This body joins a glass vacuum chamber to its pump hose and carries the gauge and a bleed ring.

- Glass: flat wall 14 mm thick, 15 mm hole. Inside, an M14 x 1 nut, 8 mm thick; nothing further than 25 mm from the outer face.
- Wall seal: O-ring 20 x 2.5 on the outer face.
- Bleed ring, from its mouth: cone of 20° to the axis, 21.9 to 18.6 mm; 18.6 bore to 9 mm; M16 x 1 thread to 14.5. Grip 11 mm long, stroke 1 mm. An O-ring 16 x 1.5 centres it.
- Stop collar beyond the grip: 10 mm long, recessed 4 mm, then M12 x 1 left-hand.
- Gauge: upright R1/8 stem under a 41 mm case.
- Hose: 7 to 8 mm bore, tugged sideways with 50 N.
- 68 kPa vacuum; wet with alcohols, acetonitrile, hexane. 500 a year.

Everything but the gauge port and the vents lies on one axis, so I turn the body from PP bar and drill those in a jig. A 5 mm bore joins them all.

At the glass, a land of 20 x 2 mm bears hard and sets the 2.5 mm O-ring at 20% squeeze. A 14.7 mm pilot centres the body in the hole. The gauge port sits 29 mm out, so the 41 mm case clears the glass by 8.5 mm.

The seat cone runs from 22.3 to 18.3 mm. Two 2.5 mm vents open in it, 45° either side of upright, so liquid drains back to the bore. Past the cone, a groove with a 16.1 mm root squeezes the small O-ring 17% in the ring's bore.

The nipple is 8 mm with two 9 mm barbs. A 50 N tug at its end, 15 mm from the root, gives 750 / 43 mm³ = 17 MPa, which PP bears for a moment.

The part in OpenSCAD (millimetres):

```openscad
// Valve body.

$fn = 96;
eps = 0.01;

WALL_HOLE_D = 15;
// thread reliefs and broken edges
RELIEF_W = 1.5;
RELIEF_DEPTH = 0.7;
EDGE = 0.5;
LAND_D = 20;
LAND_H = 2;
PILOT_D = WALL_HOLE_D - 0.3;
PILOT_L = 10;
SHANK_D = 14;
SHANK_L = 24;
BODY_D = 26;
BODY_L = 38;
GAUGE_AT = 27;
SHOULDER_AT = LAND_H + BODY_L;
VALVE_BORE = 5;
NECK_D = 18.3;
NECK_L = 9;
// the ring shuts on this cone, and opens it by 5.4 mm2 evenly over one turn
SEAT_L = 5.5;
SEAT_ANGLE = 20;
SEAT_TAPER = 2 * tan(SEAT_ANGLE);
SEAT_D = NECK_D + SEAT_TAPER * SEAT_L;
// both rise from the bore, so that waste runs back
VENT_AT = 2.8;
VENT_D = 2.5;
VENT_L = 9.5;
VENT_TURNS = [-45, 45];
GLAND_AT = 6.2;
GLAND_W = 2;
GLAND_ROOT = 16.1;
// M16 x 1
SPINDLE_D = 16;
SPINDLE_END = 16.5;
NOSE_D = 12;  // M12 x 1 left hand, so that the opening ring tightens its stop collar
// for hose of 7 to 8 bore, or rubber hose of 1/4 inch
NIPPLE_D = 8;
NIPPLE_L = 18;
FLARE_L = 3;
BARB_D = 9;
BARB_L = 5;
BARBS = 2;
NIPPLE_TIP_D = 6;
NIPPLE_LEAD = 1.5;
// Rp1/8
GAUGE_DRILL_D = 8.6;
GAUGE_TAP_DEPTH = 8.5;
GAUGE_HOLE_DEPTH = 11;
RING_W = 11;
RING_AT = 0.5;
RING_LIFT = 1;  // from shut to open
COLLAR_L = 10;
COLLAR_AT = RING_AT + RING_W + RING_LIFT;
NOSE_END = COLLAR_AT + COLLAR_L;
GAUGE_THREAD_D = 9.73;


// A solid of revolution about Z, from [diameter, z] points.
module turned(profile) {
    rotate_extrude()
        polygon([for (p = profile) [p[0] / 2, p[1]]]);
}

// What a drill takes out, downward from z = 0, with its point.
module drilled(d, depth) {
    turned([[0, 0], [d, 0], [d, -depth], [0, -depth - 0.3 * d]]);
}

// The nipple's outline from its tip back to its flare.
function nipple() =
    let (tip = NOSE_END + NIPPLE_L, rise = (BARB_D - NIPPLE_D) / 2)
    [
        [NIPPLE_TIP_D, tip],
        [NIPPLE_D, tip - NIPPLE_LEAD],
        for (k = [1 : BARBS])
            each [[BARB_D, tip - k * BARB_L + rise], [NIPPLE_D, tip - k * BARB_L]],
        [NIPPLE_D, NOSE_END + FLARE_L]
    ];

// The outline of an outside thread from its chamfered end down to a relief at its shoulder.
function thread_end(d, end, shoulder) =
    let (root = d - 2 * RELIEF_DEPTH)
    [
        [root, end],
        [d, end - RELIEF_DEPTH],
        [d, shoulder + RELIEF_W],
        [root, shoulder + RELIEF_W],
        [root, shoulder]
    ];

// The body's outline from the O-ring's face down to the end of its shank, counted from the glass.
function shank() = [
    [BODY_D, LAND_H],
    [LAND_D, LAND_H],
    [LAND_D, 0],
    [PILOT_D, 0],
    [PILOT_D, -PILOT_L],
    [SHANK_D, -PILOT_L - EDGE],
    [SHANK_D, RELIEF_DEPTH - SHANK_L],
    [SHANK_D - 2 * RELIEF_DEPTH, -SHANK_L]
];

// The vents, each square to the seat.
module vents() {
    r = (SEAT_D - SEAT_TAPER * VENT_AT) / 2;
    for (turn = VENT_TURNS)
        rotate([0, 0, turn])
            translate([r, 0, VENT_AT])
                rotate([0, 90 - SEAT_ANGLE, 0])
                    cylinder(d = VENT_D, h = 2 * VENT_L, center = true);
}

module gland() {
    translate([0, 0, GLAND_AT])
        linear_extrude(GLAND_W)
            difference() {
                circle(d = BODY_D);
                circle(d = GLAND_ROOT);
            }
}

// the gauge's port
module gauge_port() {
    translate([BODY_D / 2, 0, GAUGE_AT - BODY_L])
        rotate([90, 0, 90]) {
            translate([0, 0, -GAUGE_TAP_DEPTH])
                cylinder(d = GAUGE_THREAD_D, h = GAUGE_TAP_DEPTH + eps);
            drilled(GAUGE_DRILL_D, GAUGE_HOLE_DEPTH);
        }
}

// z = 0 is the shoulder; the shank points to -z, the gauge port to +x
difference() {
    turned([
        [VALVE_BORE, NOSE_END + NIPPLE_L],
        each nipple(),
        each thread_end(NOSE_D, NOSE_END, SPINDLE_END),
        each thread_end(SPINDLE_D, SPINDLE_END, NECK_L),
        [NECK_D - EDGE, NECK_L],
        [NECK_D, NECK_L - EDGE],
        [NECK_D, SEAT_L],
        [SEAT_D, 0],
        [BODY_D, 0],
        for (p = shank()) [p[0], p[1] - SHOULDER_AT],
        [VALVE_BORE, -SHOULDER_AT - SHANK_L]
    ]);
    gland();
    vents();
    gauge_port();
}
```
